The top bar of a grab's paddle is held at its ends by two arms. Between them it needs props from the heavy cross tube above. Please design the prop.

Both tubes are horizontal and parallel. With the top bar's axis as datum, the cross tube's axis is 631 higher and 89 further from the bale, so the two are 637 apart on a line that leans 8°. The top bar is 76.1 outside and the cross tube 133. The prop must not stand further toward the bale than the top bar does.

Its share of the bale's push is at most 10 kN, square to its length, at the top bar. Bales are wrapped in film. Both tubes are steel and can be welded to. Two props to a paddle, four to a grab, 100 a year.

The prop works as a cantilever from the cross tube. Its free length is 637 less the cross tube's radius, 570, so 10 kN bends it with 5.7 kN m.

S355 tube of 76.1 × 12.5 carries that at 165 MPa. It is as thick as the top bar, so it stays behind the bar's front, and its round surface is kind to film.

Both ends are saddles. The lower is notched with a 76.2 hole saw to fit the top bar, and the upper is milled to a diameter of 133. Since the tubes it joins are parallel, both cuts are square to the prop and the 8° lean needs no angled cut. The ends stop 20 and 56 from the two axes, which blunts the tips of the saddles for welding. That makes the sawn length 561.

CAD program (build123d, mm):

```python
"""Infill bar: the prop, laid along x from the top bar's axis at x = 0 to the cross tube's at x = 637. Both tubes run along z."""

import math
from build123d import *

PIVOT = (200, -741)  # the arms' pivot, 200 from the grab's middle; the axes of the two tubes below count from it
ELBOW = (677, -155)
ELBOW_D = 133
TUBE_D, TUBE_WALL = 76.1, 12.5  # the top bar's tube too: that bar alone bears the bale's whole push at 235 MPa, and the prop its share at 165
BALE = 1500
PADDLE_X = BALE / 2 - PIVOT[0] + TUBE_D / 2
TOP_RUNG = -786
COPE_D = 76.2  # hole saw for the saddles on the paddle tubes
COPE_EAR, ELBOW_EAR = 20, 56  # a coped end stops this far from the other tube's axis, with no feather edge
INFILL_L = math.dist((PADDLE_X, TOP_RUNG), ELBOW)


def tube_section(d, wall, start):
    with BuildSketch(Plane.YZ.offset(start)) as section:
        Circle(d / 2)
        Circle(d / 2 - wall, mode=Mode.SUBTRACT)
    return section.sketch


length = INFILL_L
far_d = ELBOW_D
far_ear = ELBOW_EAR

with BuildPart() as tube:
    extrude(tube_section(TUBE_D, TUBE_WALL, COPE_EAR), amount=length - COPE_EAR - far_ear)
    Hole(COPE_D / 2)
    if far_d:
        with Locations((length, 0)):
            Hole(far_d / 2)

result = tube.part
```
